A robot's motor wheel is closed on the side toward its arm by this turning cover, which also carries one of the wheel's two bearings. Its datum is the joint face of the hub shell, positive into the wheel. The shell offers a 132 mm bore and six M4 threads on a 141 mm circle. The bearing, 35 mm outside, lies at 1 to 11 mm; a shaft seal of 30 mm outside diameter lies at −8 to −1 mm. Fixed motor leads reach out to 3 mm between radii 30 and 60 mm, and the arm's face stands at −16.5 mm. The tyre on its 150 mm rim ends at the joint face and must not walk off. A kerb blow puts 2.2 kN on the bearing. Hose jets and salt reach the outside; 1,200 covers are needed each year.

Bearing, seal and spigot must share one axis, so all three are turned in one set-up. The blank is a gravity die casting in A356: at 1,200 a year it pays for a simple steel die and saves turning a dish from solid.

The spigot is 131.9 mm across and centres the cover in the 132 mm bore. A 2 mm O-ring in its groove has 1.6 mm of room, a squeeze of 20%.

The bearing seat is bored to 34.98 mm for a press fit. Behind it the 30 mm seat takes the seal, with a small lip outside. The web is 4.5 mm thick and its inner face lies at 0.5 mm, clear of the leads. Boss and ring are drafted for the die. The boss ends at −9.5 mm, 7 mm from the arm.

The flange grows to 158 mm, 4 mm beyond the rim all round, and so holds the tyre. With the cover off, the tyre can be renewed. Powder coating protects the outside.

CAD program (CadQuery, mm):

```python
"""Hub cover. z runs along the axle into the wheel, from the tyre's middle: the joint face, the brief's datum, lies at z = -22."""

import cadquery as cq

CLEAR = {3: 3.4, 4: 4.5, 5: 5.5, 6: 6.6, 8: 9}  # clearance holes
RIM_Z0 = 22
FLANGE_R = 79
HUB_SEAT = 34.98 / 2  # bearing 6003, N7
COVER_OUTSIDE = [(22, -31.5), (28, -26), (78, -26), (FLANGE_R, -25), (FLANGE_R, -RIM_Z0)]
COVER_SPIGOT, COVER_GROOVE = 65.95, (64.4, -20.3, -17.65)  # O-ring 128 x 2
COVER_SEAT = [(18, -11), (HUB_SEAT, -11.5), (HUB_SEAT, -21), (15, -21), (15, -30), (12, -30), (12, -31.5)]  # bearing 6003, seal 17 x 30 x 7
ROOM_FLOOR, ROOM_FILLET = -21.5, 2
COVER_ROOM = [(61, -15.5), (60, ROOM_FLOOR), (25, ROOM_FLOOR), (23, -11)]
COVER_PCD, COVER_HOLES = 141, 6

root, z0, z1 = COVER_GROOVE
spigot = [(COVER_SPIGOT, -RIM_Z0), (COVER_SPIGOT, z0), (root, z0), (root, z1), (COVER_SPIGOT, z1), (COVER_SPIGOT, -16), (COVER_SPIGOT - 0.5, -15.5)]

cover = (
    cq.Workplane("XZ")
    .polyline([*COVER_OUTSIDE, *spigot, *COVER_ROOM, *COVER_SEAT])
    .close()
    .revolve(360, (0, 0), (0, 1))
    .edges("%CIRCLE")
    .filter(lambda e: abs(e.Center().z - ROOM_FLOOR) < 0.01)
    .fillet(ROOM_FILLET)
)

holes = (
    cq.Workplane("XY", origin=(0, 0, -RIM_Z0))
    .polarArray(COVER_PCD / 2, 0, 360, COVER_HOLES)
    .circle(CLEAR[4] / 2)
    .extrude(-5)
)

result = cover.cut(holes)
```
